The fuel tank of a slope mower rests its two shoulders on a pair of these, which stand out forward from the flat front face of a frame cross member 50 mm deep; 600 are needed a year. Full, the tank weighs 5.4 kg, and its middle lies 55 mm ahead of that face, with its shoulders level with the member's top. In each shoulder two M6 screws, 60 mm apart fore and aft and 170 mm from the tank's centreline, come down into the part, while the tank's sump hangs between the pair and reaches 125 mm to each side; shocks of five times the weight must be borne.

Half the tank at five times its weight is 132 N, which acts 55 mm from the weld: 7.3 N m. A bare 64 × 1.5 mm plate has a section modulus of 24 mm³ and would bend at 300 MPa.

Folding both sides down makes a channel. Its webs are 38 mm deep at the cross member, where the bending is greatest, and taper to 16 mm at the front. At the root that gives about 1,130 mm³ and 6 MPa, and two upright weld seams as well.

The top is 105 mm long, enough for both screws, whose clinch nuts sit in 8.7 mm holes; nobody has to hold a nut under the tank. The 64 mm width leaves 13 mm to the sump. DC01 sheet is laser-cut, folded, welded to the frame and powder-coated with it.

CAD program (FreeCAD, mm):

```python
"""Tank bracket."""

import FreeCAD as App
import Part
from FreeCAD import Vector

MEMBER_X = 435
TRAY_T = 1.5
TANK, TANK_X, TANK_SCREWS, TANK_BRACKET_W = (100, 320, 195), 380, (60, 340), 64  # the tank's part above its brackets
CLINCH_NUTS = {5: (8.7, 2, 6.4), 6: (11, 4, 8.7)}  # body, height, shank


def round_top(shape, y, z, r):
    """Round the two long edges at height z, y to either side of the middle."""
    edges = [e for e in shape.Edges
             if abs(abs(e.CenterOfMass.y) - y) < 0.01 and abs(e.CenterOfMass.z - z) < 0.01]
    return shape.makeFillet(r, edges)


def make_tank_bracket():
    """One under each shoulder of the tank; z = 0 is its top, x = 0 the tank's middle."""
    front, rear, half = -TANK[0] / 2, MEMBER_X - TANK_X, TANK_BRACKET_W / 2
    t = r = TRAY_T  # sheet thickness and inside bend radius

    web = [(rear, -half, 0), (front, -half, 0), (front, -half, -16), (rear, -half, -38)]
    profile = Part.makePolygon([Vector(*p) for p in web + web[:1]])
    outer = Part.Face(profile).extrude(Vector(0, 2 * half, 0))
    outer = round_top(outer, half, 0, r + t)

    inner = Part.makeBox(rear - front + 2, 2 * (half - t), 40, Vector(front - 1, t - half, -t - 40))
    inner = round_top(inner, half - t, -t, r)
    bracket = outer.cut(inner)

    for x in (-TANK_SCREWS[0] / 2, TANK_SCREWS[0] / 2):
        bracket = bracket.cut(Part.makeCylinder(CLINCH_NUTS[6][2] / 2, 40, Vector(x, 0, -20)))
    return bracket.removeSplitter()


result = make_tank_bracket()
Part.show(result)
```
